Two of these close the ends of a transformer and hold liquid resin round the coil until it sets; 80,000 a year.

Datum: the core's vertical end face, the floor of its windows and the centreline. The two windows are 12.7 mm wide, centred 19.05 mm either side, with solid core outside and below them.

- The coil projects 12.9 mm and is 50.2 mm wide. A gap of 1.1 mm under it, free for 12 mm inward, is available for holding.
- Lead loops hang 16.5 mm out, down to 16 mm above datum.
- A terminal block seats at 41.3 mm height. Its skirt goes 2.5 mm lower, 30.4 mm out and 54.2 mm wide, and needs centring. Two webs reach 28.8 mm out and 10 mm below the seat.
- Panel screws stand 34 mm either side of centre. An 8 mm driver shaft must pass.
- Panel feet lie 12.7 mm below datum. Leave 7 mm over them for screw heads.

Resin is costly. The coil runs hot, and flame resistance is needed.

A tub open toward the core and the top comes out of a simple mould without slides. PBT-GF30 V0 takes the heat and resists flame. Walls are 1.5 mm with 1 degree of draft.

To save resin, the lower part reaches only 25.7 mm out. At 32.5 mm above its underside the cup steps out to 30.7 mm, and the step's floor passes 1 mm under the block's webs. The top 5.4 mm flares by 2 mm all round and centres the skirt with about 0.3 mm of play. The rim is 59.2 mm wide, which leaves 4.4 mm from each screw axis for the driver.

A flange bears on the core outside the windows, where sealant closes the joint. A sill closes the bottom. From it two tabs, 12.2 mm wide and 0.8 mm thick, reach 8 mm under the coil with 0.3 mm of play and hold the cup down. Their corners are chamfered 1.5 mm to find the gap. The underside stays 9 mm above the feet.

The model, in CadQuery:

```python
"""Coil cup: x from the core's end face, z from the cup's underside, which lies 3.7 mm below the floor of the core's windows."""

from math import radians, tan
import cadquery as cq

BEHIND = (False, True, False)
DRAFT = tan(radians(1))  # walls of mouldings
RIB_DRAFT = tan(radians(0.6))  # ribs, bores and seats
SHUT_DRAFT = tan(radians(3))  # edges along which the mould's halves shut
WALL, ROOT_R = 1.5, 0.5  # of cups and blocks
CORE_W = 76.2
LEG = CORE_W / 6  # outer legs, yokes and windows
TONGUE = 2 * LEG
CUP_L, CUP_LOW_L, CUP_W, CUP_H, CUP_R = 30.8, 25.8, 55.2, 45, 5
CUP_STEP = 32.5
FLARE_H = 5.4
FLARE = 2
RIM_T = 1
SILL_H, TAB_L, TAB_W, TAB_T, TAB_LEAD = 4.5, 8, 12.2, 0.8, 1.5  # sill and tabs slide under the varnished bobbin


def tub(reach, width, radius, rows):
    """A body with round corners, reaching both ways along x, through rows of (z, inset)."""
    sections = [
        cq.Sketch()
        .rect(2 * (reach - inset), width - 2 * inset)
        .vertices()
        .fillet(radius - inset)
        .reset()
        .moved(cq.Location(cq.Vector(0, 0, z)))
        for z, inset in rows
    ]
    return cq.Workplane("XY").placeSketch(*sections).loft(ruled=True)


def rib(corners, thickness, draft=RIB_DRAFT):
    """An upright plate of that outline in x and z, of that thickness at its top and drafted downward."""
    low, top = min(c[1] for c in corners), max(c[1] for c in corners)
    side = [(thickness / 2 + (top - z) * draft, z) for z in (low - 1, top + 1)]
    plate = cq.Workplane("XZ").polyline(corners).close().extrude(CORE_W, both=True)
    sides = (
        cq.Workplane("YZ")
        .polyline(side + [(-y, z) for y, z in side[::-1]])
        .close()
        .extrude(CORE_W, both=True)
    )
    return plate.intersect(sides)


def cup_body(wall, rim):
    """The cup's stepped and flared shape, that far inside its skin."""
    neck = CUP_H - FLARE_H
    floor, step = [(z, wall + (neck - z) * DRAFT) for z in (wall, CUP_STEP + wall)]
    lower = tub(CUP_LOW_L, CUP_W, CUP_R, [floor, step]).edges("<Z").fillet(ROOT_R)
    return lower.union(tub(CUP_L, CUP_W, CUP_R, [step, (neck, wall), (CUP_H, rim - FLARE)]))


def cup_room():
    sill = cq.Workplane("XY", origin=(WALL - CORE_W, 0, 0)).box(CORE_W, CORE_W, SILL_H, centered=BEHIND)
    return cup_body(WALL, RIM_T).cut(sill)


lean = (CUP_H - SILL_H) * RIB_DRAFT
flange = [(0, 0), (WALL - SILL_H * RIB_DRAFT, 0), (WALL + lean, CUP_H), (lean, CUP_H), (0, SILL_H)]

# open toward the core
opening = cq.Workplane("XY", origin=(WALL / 2 - CORE_W, 0, 0)).box(CORE_W, CORE_W, CUP_H, centered=BEHIND)

# tabs, into the core's windows
tabs = (
    cq.Workplane("XY", origin=(-TAB_L, 0, SILL_H - TAB_T))
    .pushPoints([(0, -(TONGUE + LEG) / 2), (0, (TONGUE + LEG) / 2)])
    .box(TAB_L, TAB_W, TAB_T, centered=BEHIND)
)

cup = (
    cup_body(0, 0)
    .cut(opening)
    .union(rib(flange, CUP_W + 2 * FLARE, -SHUT_DRAFT))
    .cut(cup_room())
    .union(tabs)
    .edges("|Z and <X")
    .chamfer(TAB_LEAD)
)

result = cup
```
